- Two jobs at the lower end of a drop-out fuse cutout: it backs the line clamp, and it catches the fuse holder when this falls open and swings too far.
- Datum: the insulator's axis and the underside of its lower tongue.
- Upper seat: 5.5 mm below the datum face, with an M8 carriage bolt 65.5 mm out.
- Line clamp: M8 carriage bolt 36.5 mm down, pointing back. A copper strap lies between, its front face 43.5 mm out. A lip on the clamp passes one edge, 14.3 mm from centre, and must keep it from turning.
- Holder: a 22 mm tube that swings about a pivot 131 mm out and 30 mm down, its axis 29 mm from the pivot. Stop it 38 degrees beyond hanging parallel to the insulator, before it meets the clamp bolt's head.
- The hardest fall bends the part with about 35 Nm, an estimate still to be tested.
- 20,000 a year. Rain, ice, -40 to +40 °C.

The fall decides the material. A strip 28 x 4 mm yields fully at 28 x 4² / 4 x 355 = 40 Nm in S355, above the estimated 35 Nm. It may take a small set the first time and then hold. In S235 the figure is 26 Nm, and every hard fall would bend it further.

One strip does both jobs. It runs back from the hinge bolt, turns down in front of the clamp, and turns forward again as a toe 54 mm down. The toe reaches 62 mm out, past the clamp bolt's domed head at 52 mm, so the tube meets the toe first.

The toe's end is hollowed to a 9 mm radius. The tube arrives tilted by 38 degrees, where its curve across the toe is about 11 x cos 38° = 8.7 mm, so it lands on a saddle and not on two corners.

The strip is stamped, bent to an inner radius of one thickness, and galvanised. Square holes hold both bolts.

CAD program (OpenSCAD, mm):

```openscad
// Terminal bracket.

$fn = 96;
eps = 0.01;

MID_Z = 225.5;
HALF_LENGTH = 169.5;  // from the middle to a tongue's outer face
LOW_Z = MID_Z - HALF_LENGTH;
BAR_W = 28;
BOLT_X = 65.5;
BRACKET_T = 4;
COPPER_T = 1.5;
BRACKET_R = 1.5 * BRACKET_T;  // on the middle line
SQUARE_HOLE = 9;
HINGE_T = 4;
TERMINAL_X = 45.5;
LOW_TERMINAL = -36.5;
TOE_X = 62;
STRAP_END = 78;
SADDLE_R = 9;  // the toe's end fits the tube that swings against it
SADDLE_DEPTH = 2.5;
CORNER_R = 3;

level = -HINGE_T - COPPER_T - BRACKET_T / 2;
toe = BRACKET_T / 2 - LOW_Z;

function arc(centre, r, from, to, steps = 24) =
    [for (i = [0:steps])
        let (a = from + (to - from) * i / steps)
        centre + r * [cos(a), sin(a)]];

// The strip's side view, with x to the right and z up.
module strip_profile() {
    upper = [TERMINAL_X + BRACKET_R, level - BRACKET_R];
    lower = [TERMINAL_X + BRACKET_R, toe + BRACKET_R];
    outer_r = BRACKET_R + BRACKET_T / 2;
    inner_r = BRACKET_R - BRACKET_T / 2;
    polygon(concat(
        [[STRAP_END, level + BRACKET_T / 2]],
        arc(upper, outer_r, 90, 180),
        arc(lower, outer_r, 180, 270),
        [[TOE_X, toe - BRACKET_T / 2], [TOE_X, toe + BRACKET_T / 2]],
        arc(lower, inner_r, 270, 180),
        arc(upper, inner_r, 180, 90),
        [[STRAP_END, level - BRACKET_T / 2]]
    ));
}

// Rounds both corners of a strip end at x, z.
module end_corners(x, z) {
    for (side = [0, 1])
        mirror([0, side, 0])
            translate([x - CORNER_R, BAR_W / 2 - CORNER_R, z])
                linear_extrude(BRACKET_T + 2 * eps, center = true)
                    difference() {
                        square(CORNER_R + eps);
                        circle(CORNER_R);
                    }
}

// A strip whose middle line lies in XZ, with rounded corners at its ends.
module bent_strip() {
    difference() {
        rotate([90, 0, 0])
            linear_extrude(BAR_W, center = true)
                strip_profile();
        end_corners(STRAP_END, level);
        end_corners(TOE_X, toe);
    }
}

// For the neck of an M8 carriage bolt, DIN 603.
module square_hole() {
    r = 0.75;
    linear_extrude(2 * BRACKET_T, center = true)
        offset(r = r)
            square(SQUARE_HOLE - 2 * r, center = true);
}

// Runs from the hinge bolt back and down to the lower line clamp.
module terminal_strip() {
    difference() {
        bent_strip();
        translate([BOLT_X, 0, level])
            square_hole();
        translate([TERMINAL_X, 0, LOW_TERMINAL])
            rotate([90, 0, 90])
                square_hole();
    }
}

difference() {
    terminal_strip();
    translate([TOE_X - SADDLE_DEPTH + SADDLE_R, 0, toe])
        cylinder(r = SADDLE_R, h = BRACKET_T + 2 * eps, center = true);
}
```
